200 a year, two per cart: the plate that closes the underside of a welded box beam.

Datum is the corner where the beam's lower edge turns upward. The two webs are 20 mm thick and 140 mm apart over their outer faces. From the corner their edges run level toward the front, then rise at 40° toward the rear; the corner is rounded to 40 mm. In front, your plate is butt welded to a 20 mm flange whose edge lies 1,627 mm from the corner, level with yours. At the rear it ends against the front face of a thick wheel pad, 298 mm past the corner and 225 to 250 mm above it.

With the heaviest load set down by crane, the plate carries about 115 kN of tension. The beam is welded from outside and painted.

One bent plate follows both slopes, so there is no weld across the corner, where the pull changes direction. It is S235, laser-cut 180 mm wide and 20 mm thick, bevelled at both ends, then bent once by 40°.

Thickness follows the flange in front, so the butt weld joins equal sections. The width leaves a 20 mm ledge outside each web for a fillet weld made from outside. At 180 x 20 mm, 115 kN is only 32 MPa.

The inside bend radius is 40 mm, twice the thickness and equal to the rounding of the webs, so the plate lies against them through the bend.

The level leg ends 1,627 mm from the corner, at the butt joint. Between square edges, a weld from outside would not go through 20 mm, so this edge is bevelled from below by 30°, with a 2 mm nose left at the top. The designer of the flange in front is asked for the same bevel on its edge, over the 180 mm where the two meet; together they make a vee of 60°.

The sloping leg is cut upright, so that it lies flat on the pad's face. Cut square, it would reach that face only with its lower edge, and the wedge above, 13 mm wide at the top, would open into the closed beam, where no torch can reach. The lower edge is bevelled 12 mm deep, at 30° to the pad's face, for a weld from below. Filled flat, this groove gives a throat of 8 mm, on which 115 kN is 80 MPa.

The model, in OpenSCAD:

```openscad
// Main flange.

$fn = 96;
eps = 0.01;

WEB_T = 20;
PAD_T = 25;
BEAM_Z = 140;
BEAM_FLANGE = 180;
CASTER_X = -1365;
BAY = 335;
BOX_GAP = 80;  // clear width inside the box that the flange in front closes
BEAM_FRONT = CASTER_X + BAY + 2 * WEB_T + BOX_GAP;
FLANGE_LAND = 5;
PAD_X = 1020;
PAD_Z = 365;
PAD_TOP = PAD_Z + PAD_T;
BEAM_SLOPE = 40;
BEAM_BEND = 40;
BEAM_KINK = PAD_X - (PAD_TOP - BEAM_Z) / tan(BEAM_SLOPE);

function arc(center, r, from, to) =
    let (steps = ceil($fn * abs(to - from) / 360))
    [for (i = [0:steps])
        let (a = from + (to - from) * i / steps)
        center + r * [cos(a), sin(a)]];

// Bent sheet seen on edge: path is one face, and the metal lies to its right.
// The first leg runs along x, the second rises at the given slope.
module folded_section(path, t, r, slope) {
    center = path[1] + [-r * tan(slope / 2), r];
    polygon(concat(
        [path[0], path[0] - [0, t]],
        arc(center, r + t, -90, slope - 90),
        [path[2] + t * [sin(slope), -cos(slope)], path[2]],
        arc(center, r, slope - 90, -90)
    ));
}

FLANGE_FRONT = BEAM_FRONT + FLANGE_LAND - BEAM_KINK;
FLANGE_RUN = PAD_X - BEAM_KINK;
FLANGE_RISE = PAD_TOP - BEAM_Z;
MAIN_FLANGE = [[FLANGE_FRONT, 0], [0, 0], [FLANGE_RUN, FLANGE_RISE]];

// Both ends are bevelled for welds from below
NOSE = 2;        // left upright at the butt joint
PAD_GROOVE = 12; // depth of the groove along the pad's face
CUT_H = 2 * WEB_T;  // from a bevel's root to well below the plate
CUT_W = CUT_H * tan(30);
PAD_ROOT = FLANGE_RISE - WEB_T / cos(BEAM_SLOPE) + PAD_GROOVE;
FRONT_CUT = [
    [FLANGE_FRONT, -NOSE],
    [FLANGE_FRONT - eps, -NOSE],
    [FLANGE_FRONT - eps, -NOSE - CUT_H],
    [FLANGE_FRONT + CUT_W, -NOSE - CUT_H]
];
PAD_CUT = [  // also cuts the end upright
    [FLANGE_RUN, FLANGE_RISE],
    [FLANGE_RUN, PAD_ROOT],
    [FLANGE_RUN - CUT_W, PAD_ROOT - CUT_H],
    [FLANGE_RUN + WEB_T, PAD_ROOT - CUT_H],
    [FLANGE_RUN + WEB_T, FLANGE_RISE]
];

rotate([90, 0, 0])
    linear_extrude(height = BEAM_FLANGE, center = true)
        difference() {
            folded_section(MAIN_FLANGE, WEB_T, BEAM_BEND, BEAM_SLOPE);
            polygon(FRONT_CUT);
            polygon(PAD_CUT);
        }
```
